Background: a picking robot's rods end in open ball joints. This part joins the rod to a replaceable plastic cup and takes the spring that holds the cup on its ball.

Datum: ball centre, z along the rod.
- Cup: Ø28, 16 mm deep, opening toward −x with its rim at x = 1. The ball's stem comes from −x and swings 41° along the rod. A worn cup must come out on site with a screw.
- Rod: carbon tube Ø32, parallel to z at x = 8, starting at z = 104.5.
- Spring pivot: Ø3 pin along y at x = 0, z = 88, inside two rollers of Ø12 whose inner ends are at y = ±9. The stirrup's legs pass at y = ±26.5.
- Load: 220 N along the rod either way; 200 N toward −x at the pivot, leaning up to 41° along the rod as it swings, answered at the ball.
- Low mass matters: it moves at 42 m/s².
- Dry, 5 to 40 °C; 1,800 a year.

Low mass and a firm seat for a pressed cup point to a stiff plastic. I take PBT with 30 % glass, as black rod. At 1,800 a year it is turned from both ends about the tube's axis, then milled for cup and rollers, with no mould to pay for.

The tube's socket is 58 mm deep with 0.15 mm of glue all round. Spread over π × 32 × 58 mm², 220 N is only 0.04 MPa. Bending asks more of it: the spring's 200 N, 88 mm from the ball, makes 17.6 N m, and the rod's 220 N, 8 mm off the tube's axis, adds 1.8 N m. Taken as pressure between tube and socket that grows from mid-depth to both ends, that is 6 × 19,400 / (32 × 58²) = 1.1 MPa at the ends, still little for glue and plastic.

The outside swells to 46 mm at the pivot, where the rollers need depth, and still passes the stirrup's legs by 3.5 mm. Toward the stem it is cut flat at x = 1, and a 45° ramp leads back to full width from z = 58.

Behind the cup about 11 mm of plastic remains, with an M5 threaded hole through it for the push-out screw. A 19 mm hole drilled on from the socket takes out some 33 g and stops 14 mm short of the cup's seat.

CAD program (CadQuery, mm):

```python
"""Cup holder."""

import cadquery as cq

LEAD_IN = 0.5
ROD_OFFSET = 8
TUBE_D = 32
TUBE_SEAT = 104
HOLDER_NOSE, HOLDER_NOSE_R, HOLDER_END = -22, 11, 162
HOLDER_HEAD_D, HOLDER_D, HOLDER_END_D, HOLDER_BELLY = 39, 46, 36, (80, 100)
HOLDER_FACE, HOLDER_RAMP = 1, 58
HOLDER_DRILL_D, HOLDER_DRILL_X, HOLDER_DRILL_Z = 19, 12.5, 28
ROD_GLUE_GAP = 0.15
PUSH_OUT = 5
CUP_D = 28
CUP_T = 16
PIVOT_Z = 88
PIVOT_WAY = 4
ROLLER_D = 12
ROLLER_SEAT = 9


def holder_profile():
    """Half the section about the tube's axis, radius along x."""
    head, socket = HOLDER_HEAD_D / 2, TUBE_D / 2 + ROD_GLUE_GAP
    return (
        cq.Workplane("XZ", origin=(ROD_OFFSET, 0, 0))
        .moveTo(0, HOLDER_NOSE)
        .lineTo(head - HOLDER_NOSE_R, HOLDER_NOSE)
        .tangentArcPoint((head, HOLDER_NOSE + HOLDER_NOSE_R), relative=False)
        .lineTo(HOLDER_D / 2, HOLDER_BELLY[0])
        .lineTo(HOLDER_D / 2, HOLDER_BELLY[1])
        .lineTo(HOLDER_END_D / 2, HOLDER_END)
        .lineTo(socket + LEAD_IN, HOLDER_END)
        .lineTo(socket, HOLDER_END - LEAD_IN)
        .lineTo(socket, TUBE_SEAT)
        .lineTo(0, TUBE_SEAT)
        .close()
    )


def make_cup_holder():
    body = holder_profile().revolve(360, (0, 0, 0), (0, 1, 0))

    front = (
        cq.Workplane("XZ")
        .polyline([
            (HOLDER_FACE, 2 * HOLDER_NOSE),
            (HOLDER_FACE, HOLDER_RAMP),
            (HOLDER_FACE - 20, HOLDER_RAMP + 20),
            (HOLDER_FACE - 20, 2 * HOLDER_NOSE),
        ])
        .close()
        .extrude(HOLDER_D, both=True)
    )

    cup_seat = (
        cq.Workplane("XY", origin=(HOLDER_FACE, 0, 0))
        .polyline([
            (0, 0),
            (0, CUP_D / 2 + LEAD_IN),
            (LEAD_IN, CUP_D / 2),
            (CUP_T, CUP_D / 2),
            (CUP_T, 0),
        ])
        .close()
        .revolve(360, (0, 0, 0), (1, 0, 0))
    )
    # tapped: an M5 screw pushes a worn cup out
    push_out = cq.Workplane("YZ", origin=(HOLDER_FACE, 0, 0)).circle(PUSH_OUT / 2).extrude(HOLDER_D)

    rollers = (
        cq.Workplane("XZ", origin=(0, -ROLLER_SEAT, PIVOT_Z))
        .circle(ROLLER_D / 2)
        .extrude(HOLDER_D / 2 - ROLLER_SEAT)
    )
    pivot = cq.Workplane("XZ", origin=(0, 0, PIVOT_Z)).circle(PIVOT_WAY / 2).extrude(HOLDER_D / 2, both=True)

    drill = (
        cq.Workplane("XY", origin=(HOLDER_DRILL_X, 0, HOLDER_DRILL_Z))
        .circle(HOLDER_DRILL_D / 2)
        .extrude(TUBE_SEAT - HOLDER_DRILL_Z)
    )

    return (
        body.cut(front)
        .cut(cup_seat)
        .cut(push_out)
        .cut(rollers)
        .cut(rollers.mirror("XZ"))
        .cut(pivot)
        .cut(drill)
    )


result = make_cup_holder()
```
